Heat has to cross from two hot components to the roof of a metal housing. I would like one part that serves both places, so the number is 100,000 a year for 50,000 modules.

At the first place the source is a laser package with a flat top 4.4 x 5.6, giving off 0.6 W. At the second it is a chip 4 x 4 that gives off 0.5 W. In both, the roof has a square seat 4.2 wide and 0.3 deep, centred over the source, and the distance from the source to the seat's bottom is 0.8 nominal. Castings and solder joints make that vary by about 0.1 either way, and neither component may be pressed hard.

Keep the temperature drop to 12 K or less. The housing reaches 70 °C. The part is put in place upside down before the components arrive, and must stay there.

A gap that varies by 0.1 needs something soft, so this is ceramic-filled silicone sheet of 3 W/mK, tacky enough to stay in its seat upside down.

The sheet is 1.0 thick. In the nominal gap it is squeezed by 0.2, and at the widest, 0.9, it still touches with 0.1 of squeeze.

The chip sets the outline at 4 x 4, which also drops into the 4.2 seat with 0.1 round it for the rubber to bulge into. Across 0.8 mm the resistance is 0.0008 / (3 x 0.000016) = 17 K/W, so the laser's 0.6 W costs 10 K and the chip's 0.5 W about 8 K.

Corners of 0.5 radius let a steel rule cut it cleanly.

The model, in FreeCAD:

```python
"""Thermal pad."""

import FreeCAD as App
import Part
from FreeCAD import Vector

PAD = 4
PAD_T = 1
PAD_R = 0.5
length = PAD
width = PAD
radius = PAD_R
thickness = PAD_T

pad = Part.makeBox(length, width, thickness, Vector(-length / 2, -width / 2, 0))
vertical_edges = [
    e for e in pad.Edges
    if abs(e.Vertexes[0].Z - e.Vertexes[-1].Z) > thickness / 2
]
result = pad.makeFillet(radius, vertical_edges)

Part.show(result)
```
